- A foot that joins the sheet-metal shell of an indoor vehicle to its chassis floor. Nine per vehicle, 1800 a year.
- Datum: the floor's top face and the inner face of the shell.
- The shell is 2 mm sheet. An M5 x 12 screw comes through it from outside, 6 mm above the floor at seven places and 12 mm above it at two.
- An M6 bolt comes up through an oversize hole in the floor, 22 mm in from the shell, so the shell can be shifted before tightening.
- It carries its share of the shell's weight and of hands pushing on it, and no payload.
- One piece should serve all nine places.

Two screw heights, 6 and 12 mm, add up to 18 mm. A square bar of 18 mm with its end hole 6 mm from one face therefore has it 12 mm from the opposite face, and turning the lug over serves the other height.

It is sawn from S235 bar at 32 mm, drilled, tapped and zinc plated; no surface needs machining. The end takes an M5 thread 12 mm deep, enough for the 10 mm of screw that passes the sheet. The M6 thread runs right through from face to face, 22 mm from the end, so the bolt enters from below whichever way up the lug lies. The M5 tap drill stops about 4 mm short of this cross hole.

The model, in CadQuery:

```python
"""Skin lug. Screwed into the shell, it stands on the floor plate; the other way up, it takes one of the higher screws.

Drawn as it stands at the lower screws: y points up and z out through the shell. The origin is the mouth of the M5 hole,
on the shell's inner face and 6 above the floor's top face. SKIN_SCREW_Z, SKIN_SCREW_HIGH and FLOOR_Z are heights above the ground.
"""

import math
import cadquery as cq

SKIN_SCREW_Z, SKIN_SCREW_HIGH = 43, 49
FLOOR_Z = 37
LUG_L = 32
LUG_BOLT = 22
LUG_H = SKIN_SCREW_Z + SKIN_SCREW_HIGH - 2 * FLOOR_Z
PITCH = {3: 0.5, 4: 0.7, 5: 0.8, 6: 1, 8: 1.25, 10: 1.5, 12: 1.75}


def tan(degrees):
    return math.tan(math.radians(degrees))


def blind(d, depth):
    """A blind tapped hole into -z. A tap drill goes three pitches past the thread."""
    core, past = d - PITCH[d], 3 * PITCH[d]
    return (
        cq.Workplane("XZ")
        .polyline([(0, 0), (d / 2, 0), (d / 2, -depth), (core / 2, -depth), (core / 2, -depth - past), (0, -depth - past - core / 2 * tan(20))])
        .close()
        .revolve(360, (0, 0, 0), (0, 1, 0))
    )


low = SKIN_SCREW_Z - FLOOR_Z
lug = (
    cq.Workplane("XY")
    .box(LUG_H, LUG_H, LUG_L, centered=(True, False, False))
    .translate((0, -low, -LUG_L))
    .cut(blind(5, 12))
    .cut(cq.Workplane("XZ").center(0, -LUG_BOLT).circle(6 / 2).extrude(LUG_H, both=True))
)

result = lug
```
